The robot warns people with a band of light round its head, visible from every side. Design the band's window. It sits between the head's lower bowl and its dome.

Datum: the bowl's top rim, on the head's axis. The rim is 370 across outside and 364 inside. The dome's lower edge, also 370 across, is 23 above it. Between window and dome goes a foam tape, 3 wide and 1.5 thick, to be squeezed to 1. The light is a self-adhesive LED strip, 10 wide and 2 thick, stuck round the inside. Single LEDs should not show as dots. Wires need the room inside radius 170.

The dome is screwed down elsewhere and presses on the window with some 10 N. Peroxide mist drifts round it, and it is wiped clean. 300 a year.

It must glow evenly and also join two covers, so one ring does both. It is moulded in opal SAN, which scatters the light of the LEDs, and a moulding gives the steps on its lower edge without any machining.

The outer wall is 22 high, which leaves the 1 mm that the squeezed tape needs. It is 4 thick at the foot and 3.2 at the top, with about 1° of draft on each face. The top edge still carries the 3 mm tape.

Below, a lip of 362 across drops 3 mm into the bowl and centres the ring, with 1 mm of play for the scatter of a formed rim. The wall's foot stands on the rim and is flush with it at 370.

From the lip a ledge, 2.5 thick, goes on inward and carries an upright, 2 thick and 20 high. Both faces of the upright lean inward by 0.4, as draft, and it comes no nearer the axis than radius 171, clear of the wires. It ends 0.5 below the dome's edge.

The upright is there because the strip's glue is on its back: on the wall its LEDs would shine into the head, and its backing would darken 10 of the window's 22 mm. Two turns of the strip, with LEDs at most 5 apart, are stuck to the upright's outer face, one above the other, and dimmed to half, so that they draw no more than one. They shine outward from some 6 mm behind the wall, and their lead goes in to the other wires through a slot in the upright, 6 wide. One turn would not do: its LEDs would lie 14.5 mm below the window's top, which would get (6/15.7)³, or an eighteenth, of the direct light that falls straight ahead of them. With two turns, the dimmest height above the ledge gets over two fifths of what the brightest does, and the opal wall blends the rest.

CAD program (FreeCAD, mm):

```python
"""Light ring. Its lip centres it in the bowl; the dome rests on it. Its upright carries the LED strip, which faces the wall."""

import math

import FreeCAD as App
import Part
from FreeCAD import Vector

WALL = 3  # all formed covers
HEAD_R = 185
RING_H = 22


def outline(corners):
    """A face in the XZ plane through corners (x, z) or (x, z, rounding)."""
    points = [Vector(c[0], 0, c[1]) for c in corners]
    bends = []  # start, middle and end of the outline's turn at each corner
    for i, c in enumerate(corners):
        p = points[i]
        if len(c) == 2:
            bends.append((p, p, p))
            continue
        r = c[2]
        u = (points[i - 1] - p).normalize()
        v = (points[(i + 1) % len(points)] - p).normalize()
        half = u.getAngle(v) / 2
        reach = r / math.tan(half)
        middle = p + (u + v).normalize() * (r / math.sin(half) - r)
        bends.append((p + u * reach, middle, p + v * reach))
    edges = []
    for i, (start, middle, end) in enumerate(bends):
        edges.append(Part.LineSegment(bends[i - 1][2], start).toShape())
        if len(corners[i]) > 2:
            edges.append(Part.Arc(start, middle, end).toShape())
    return Part.Face(Part.Wire(edges))


def spun(corners):
    """The solid of revolution about z of corners (radius, height, rounding)."""
    return outline(corners).revolve(Vector(0, 0, 0), Vector(0, 0, 1), 360)


RING_BORE = HEAD_R - 14  # clear of the wires
UPRIGHT_TOP = 22.5  # two turns of the strip, each 10 wide, above the ledge
LEAD_SLOT, LEAD_BEARING = 6, -130  # the strip's lead passes the upright there; bearing from the front (-y) toward +x

lip = HEAD_R - WALL - 1

light_ring = spun([(lip - 3, -3), (lip, -3), (lip, 0, 0.6), (HEAD_R, 0), (HEAD_R - 0.4, RING_H), (HEAD_R - 3.6, RING_H), (HEAD_R - 4, 2.5, 0.6),
                   (RING_BORE + 2.4, 2.5, 0.6), (RING_BORE + 2, UPRIGHT_TOP), (RING_BORE, UPRIGHT_TOP), (RING_BORE + 0.4, 0), (lip - 3, 0, 0.6)])
slot = Part.makeBox(LEAD_SLOT, 10, RING_H, Vector(-LEAD_SLOT / 2, -RING_BORE - 5, 4))  # open at the top, so that it is moulded too
slot.rotate(Vector(0, 0, 0), Vector(0, 0, 1), LEAD_BEARING)
light_ring = light_ring.cut(slot)

result = light_ring
Part.show(result)
```
